We need the clear outer side pane of a PCR cabinet. Users look in through it, and it must stop 254 nm light. A separate 3 mm liner inside takes the UV first.

Datum: the floor of the rail in which it stands, and the rear panel's face; y forward, z up. Liner and pane share a slot 10.7 mm wide at the top, where the hood rests on them at z 637.3. The rear edge is clamped sideways. The door closes on the front edge, which starts at y 548 and leans back 9°. Above z 377 the fixed door leaf needs play, growing to 1.5 mm at the top.

A corner bracket slides in from the side. One M5 stud enters the pane at y 476.7, z 348. Another sweeps across the front edge at z 350.5, reaching 7 mm behind it.

It is wiped with detergent and 70% ethanol at 5 to 40 °C. Left and right together: 1,200 a year.

Polycarbonate is clear, stops 254 nm light and stands ethanol, which crazes acrylic. Drilled glass would cost more and could break. I use 6 mm sheet; with the 3 mm liner it fills 9 mm of the 10.7 mm slot.

The pane is flat, with every cut straight through, so the same piece serves both sides. It is routed from masked sheet.

It is 637.3 mm high and 546.5 mm long at the foot. The rear edge stays 1.5 mm off the panel. From 5 to 40 °C the pane grows by 546 x 0.000065 x 35 = 1.2 mm, which that gap can take.

The front edge leans back 9° to carry the door. Above z 377 it falls back a little further, reaching 1.5 mm at the top, to give the fixed leaf its play.

A 5.5 mm hole takes the bracket's side stud. A notch 10 mm high and 8.5 mm deep in the front edge lets the other stud pass as the bracket slides in.

The model, in OpenSCAD:

```openscad
// Side wall. Above the corner bracket the front edge falls back a little, so that the upper leaf has play in the hood.
// Here y runs backward from a line 544 in front of the rear panel's face, and z up from 11.2 below the rail's floor:
// the brief's y is 544 - y, and its z is z - 11.2. The pane is drawn flat, with y along OpenSCAD's x and z along its y.

$fn = 96;

DEPTH = 544;
SS = 1.2;
AL = 1.5;
PANE = 6;
CLEAR_M5 = 5.5;
NUT_THREAD = 7;  // of a stud, in its cap nut
FOOT_H = 10;
WALL_LEAN = 9;
WALL_TOE = -4;
WALL_BACK = DEPTH - 1.5;
PANE_PLAY = 1.5;
WALL_Z = FOOT_H + SS;
CEILING_Z = 647;
WALL_TOP = CEILING_Z + AL;
HINGE_Z = 336;
CORNER_Y = 26;
CORNER_H = 26;
CORNER_STUD_AT = [341, -16];

// The y of the walls' front edges at height z.
function wall_edge(z) = WALL_TOE + (z - WALL_Z) * tan(WALL_LEAN);

// The wall's [y, z] at a point of the door: y up along the leaning front edge, z out of it.
function door(y, z) = [
    wall_edge(HINGE_Z) + y * sin(WALL_LEAN) - z * cos(WALL_LEAN),
    HINGE_Z + y * cos(WALL_LEAN) + z * sin(WALL_LEAN)
];

t = PANE;

knee = HINGE_Z + CORNER_Y + CORNER_H;
stud = door(CORNER_Y, CORNER_STUD_AT[1]);
notch = door(CORNER_Y, 0);

module slot(length, width) {
    hull()
        for (side = [-1, 1])
            translate([side * (length - width) / 2, 0])
                circle(d = width);
}

module outline() {
    offset(r = 2) offset(delta = -2)
        polygon([
            [WALL_TOE, WALL_Z],
            [WALL_BACK, WALL_Z],
            [WALL_BACK, WALL_TOP],
            [wall_edge(WALL_TOP) + PANE_PLAY, WALL_TOP],
            [wall_edge(knee), knee]
        ]);
}

module wall() {
    linear_extrude(t)
        difference() {
            outline();
            translate(notch)
                rotate(-WALL_LEAN)
                    slot(2 * NUT_THREAD + 3, 10);  // lets the corner bracket's front stud pass
            translate(stud)
                circle(d = CLEAR_M5);
        }
}

wall();
```
